Safety warnings for a 480 V surface grinder have to be read before anyone opens the door to its switchgear. They go on the flat steel door, which spans y = 44 to 583 mm (rearward from the cabinet's top front edge) and z = 52 to 738 mm (up from the floor), below the main switch: its round bezel, 92 mm across, is centred at y = 204, z = 578, and its handle reaches 66 mm below that centre, 12 mm clear of the door. Abrasive dust settles there and is wiped off, the door must stay dust-tight, and 60 are made a year.

A person who reaches for the main switch looks at the door just below it, so that is where the plate goes. It measures 250 x 178 mm and is centred at y = 198, z = 440. Its top edge then lies at z = 529, 3 mm under the bezel.

The plate is 0.5 mm aluminium 5052-H32, laser cut, painted, printed and lacquered. It weighs about 60 g and has no holes: glue holds it over its whole back, and the door's skin stays closed against dust. Being thin, it follows the door, and the handle swings past it with 11.5 mm to spare.

Paint alone would warn nobody, so the warnings are printed on it before the plate is glued on. The dust would rub bare print off as it is wiped away, so clear lacquer seals it. At off, the handle hangs down to z = 512 and stands out 32 mm from the door. Seen straight on, it hides the plate's top 17 mm over a width of 19 mm. From above it hides more: for someone at the switch, with eyes 1600 mm up and 600 mm from the door, another 32 x (1600 - 512) / (600 - 32) = 61 mm. So the lettering starts at least 80 mm below the top edge, and has the lower 98 mm of the plate.

The corners have a radius of 3 mm, so that a wiping cloth doesn't catch and lift them. Sixty a year can be cut from sheet without any tool, and printed by inkjet without a screen.

The part in build123d (millimetres):

```python
"""Warning plate, from the middle of its back: x points rearward along the door, y up and z out of the door."""

import math
from build123d import *

ADD = Mode.ADD
RIGHT = (1, 0, 0)
BACK = (0, 1, 0)
UP = (0, 0, 1)


def corners_of(us, vs, r=0):
    return [(us[0], vs[0], r), (us[1], vs[0], r), (us[1], vs[1], r), (us[0], vs[1], r)]


def both(half, middle=0):
    return (middle - half, middle + half)


def across(axis, at):
    """The sketch plane across an axis. Its two coordinates are, across x: y, z; across y: x, z; across z: x, y."""
    return {"x": Plane.YZ.offset(at), "y": Plane.XZ.offset(-at), "z": Plane.XY.offset(at)}[axis]


def outline(plane, corners):
    """A closed outline through corners (u, v) or (u, v, radius)."""
    with BuildSketch(plane) as sketch:
        Polygon(*[c[:2] for c in corners], align=None)
        for u, v, radius in (c for c in corners if len(c) == 3 and c[2]):
            fillet(sketch.vertices().sort_by_distance((u, v, 0))[0], radius)
    return sketch.sketch


def prism(axis, corners, span, mode=ADD, draft=0):
    """From the first of span to the second, narrowing on the way by the draft."""
    way = Vector({"x": RIGHT, "y": BACK, "z": UP}[axis]) * math.copysign(1, span[1] - span[0])
    face = outline(across(axis, span[0]), corners).face()
    extrude(face if face.normal_at().dot(way) > 0 else -face, abs(span[1] - span[0]), taper=draft, mode=mode)


def block(xs, ys, zs, mode=ADD, r=0, axis="z", draft=0):
    """A block between limits, with its edges along axis rounded to r."""
    us, vs, span = {"x": (ys, zs, xs), "y": (xs, zs, ys), "z": (xs, ys, zs)}[axis]
    prism(axis, corners_of(sorted(us), sorted(vs), r), span, mode, draft)


wide = 250
high = 178  # the warnings are printed on the lower 98, clear of the switch's handle, and lacquered
thick = 0.5

with BuildPart() as plate:
    block(both(wide / 2), both(high / 2), (0, thick), r=3)

result = plate.part
```
